- Closes the rear of a motor housing and takes heat from its power transistors.
- Datum: the machine's mounting face, z = 0 (millimetres), with angles from +x. The cover must stay above it.
- Housing: pocket 75 across, seats at z 1.6. Four bosses of radius 4 on a 70 circle, from 45°, reach z = 0. The pocket's corners beside them have a radius of 3.
- M2 threads in the seats: 67 circle, from 59°, every 90°.
- Housing window toward −y, 22.5 wide; a circuit board ends there at y = −36.5.
- Turning shaft begins at z 2.2; cables need a 30 passage through its centre.
- Transistors at z 2.4, behind a soft pad 1 thick that needs squeezing by a fifth.
- A slide switch at x 11, y −30 must be reachable from outside.
- Carries no machine load. Quantity: 1,000 a year.

A flat plate does the job, so I laser-cut it from 5052-H32 sheet: it conducts heat and needs no tool. At 1.5 mm thick it lies from z 0.1 to 1.6. The housing's bosses meet the machine and the cover does not, while the pad is squeezed from 1 to 0.8 mm.

The outline follows the pocket with 0.2 mm play and is notched round the four bosses. A straight tongue fills the foot of the window, flush with the board's edge. The centre hole is 35 mm, and a 3 × 5 mm opening reaches the switch.

Four 2.4 mm holes are countersunk to 4.5 mm, so the M2 heads end flush with the plate, clear of the machine. The countersink is about 1 mm deep, which leaves a short cylindrical land in the sheet. Holes are drilled in a jig, and the plate is anodised black.

The part in CadQuery (millimetres):

```python
"""Rear cover. Its outer face is z = 0 here, and lies 0.1 above the machine's mounting face."""

import math
import cadquery as cq

BODY_D = 79
BORE_D = 35
WINDOW_W = 22.5
MOUNT_PCD = 70
BOLTS, BOLT_ANGLE = 4, 45
POCKET_D, POCKET_FILLET = 75, 3
LUG_R = 4
SCREW_PCD, SCREW_SPREAD = 67, 14
COVER_SCREW_ANGLE = BOLT_ANGLE + SCREW_SPREAD
FRONT_Y = -36.5
COVER_T, COVER_PLAY, COVER_CORNER_R = 1.5, 0.2, 0.5
COVER_HOLE_D, COUNTERSINK_D = 2.4, 4.5  # ISO 10642 M2
SWITCH_AT, SWITCH_WINDOW_W, SWITCH_WINDOW_L = (11, -30), 3, 5  # the CAN terminator's switch is set through the cover
XT30_L = 9


def polar(radius, angle, aside=0):
    """The point so far out along a ray, and so far to its left."""
    c, s = math.cos(math.radians(angle)), math.sin(math.radians(angle))
    return radius * c - aside * s, radius * s + aside * c


def bolt_circle(pcd, angle):
    return [polar(pcd / 2, angle + k * 360 / BOLTS) for k in range(BOLTS)]


COVER_HOLES = bolt_circle(SCREW_PCD, COVER_SCREW_ANGLE)


def pocket_outline(play=0):
    """The base's pocket between its four lugs; with play, what fits into it."""
    radius = POCKET_D / 2 - play
    return (
        cq.Sketch()
        .circle(radius)
        .push(bolt_circle(MOUNT_PCD, BOLT_ANGLE))
        .circle(LUG_R + play, mode="s")
        .reset()
        .vertices()
        .filter(lambda v: math.isclose(math.hypot(v.X, v.Y), radius, abs_tol=1e-4) and abs(v.Y) > LUG_R)
        .fillet(POCKET_FILLET - play)
        .reset()
    )


front = cq.Workplane("XY", origin=(0, FRONT_Y - BODY_D / 2, 0)).box(
    BODY_D, BODY_D, COVER_T, centered=(True, True, False)
)

tongue = (
    cq.Workplane("XY", origin=(0, FRONT_Y, 0))
    .box(WINDOW_W - 2 * COVER_PLAY, XT30_L, COVER_T, centered=(True, False, False))
    .edges("|Z")
    .fillet(COVER_CORNER_R)
)

switch_window = (
    cq.Workplane("XY", origin=(*SWITCH_AT, 0))
    .box(SWITCH_WINDOW_W, SWITCH_WINDOW_L, COVER_T, centered=(True, True, False))
    .edges("|Z")
    .fillet(COVER_CORNER_R)
)

# A ring that fits the pocket, with its tongue in the window.
cover = (
    cq.Workplane("XY")
    .placeSketch(pocket_outline(COVER_PLAY))
    .extrude(COVER_T)
    .cut(front)
    .union(tongue)
    .faces(">Z")
    .workplane(origin=(0, 0, 0))
    .hole(BORE_D)
    .cut(switch_window)
)

# Seen from the outer face, y runs the other way.
result = (
    cover.faces("<Z")
    .workplane(origin=(0, 0, 0))
    .pushPoints([(x, -y) for x, y in COVER_HOLES])
    .cskHole(COVER_HOLE_D, COUNTERSINK_D, 90)
)
```
